Please design the hand hold for one side of a cooking grill. Each grill has two, so 800 a year.

An 8 mm stainless rod is bonded into it with epoxy; up to 60 mm of rod is available. Where the rod enters, a thin steel cup fits over your part to stop it splitting: 18 mm inside, 9.5 mm deep, with a 2 mm radius in its corner. Take that end as datum, with the rod on the axis.

Lifting the loaded grill bends the rod with 9,650 N·mm at datum, and your part has to hold it. The user grasps it with a bare hand, a good 300 mm outside a wood fire, so it must conduct heat poorly. It gets rain and grease.

Wood stays cool in the hand and turns cheaply at 800 a year. This is acacia, oiled, with the grain along the axis.

The body is 26 mm thick and 120 mm long, enough for a full hand, with a 9 mm radius at the free end and 2 mm at the shoulder. In front is a neck of 18 × 10 mm with a 2 mm edge radius, to fit the cup. The neck is 0.5 mm longer than the cup is deep, so the cup seats on the neck's end and not on the shoulder.

The hole uses the full 60 mm of rod, since pressure on the wood falls with the square of that length: 6 × 9,650 / (8 × 60²) = 2 MPa at its ends. At 8.2 mm it leaves 0.1 mm all round for the epoxy. Neck and hole are turned in one set-up, so they run true.

The part in FreeCAD (millimetres):

```python
"""Grip. Its neck starts at z = 0."""

import FreeCAD as App
import Part
from FreeCAD import Vector

ROD_D = 8
GRIP_D, GRIP_L, GRIP_END_R, GRIP_EDGE = 26, 120, 9, 2
NECK_D, NECK_L, NECK_R = 18, 10, 2
TANG_L = 60
TANG_HOLE = ROD_D + 0.2  # leaves room for the epoxy


def rim(shape, z):
    return [
        e
        for e in shape.Edges
        if isinstance(e.Curve, Part.Circle) and abs(e.Curve.Center.z - z) < 1e-6
    ]


grip = Part.makeCylinder(GRIP_D / 2, GRIP_L, Vector(0, 0, NECK_L))
grip = grip.makeFillet(GRIP_END_R, rim(grip, NECK_L + GRIP_L))
grip = grip.makeFillet(GRIP_EDGE, rim(grip, NECK_L))

neck = Part.makeCylinder(NECK_D / 2, NECK_L)
neck = neck.makeFillet(NECK_R, rim(neck, 0))

grip = grip.fuse(neck).removeSplitter()
grip = grip.cut(Part.makeCylinder(TANG_HOLE / 2, TANG_L))

result = grip
Part.show(result)
```
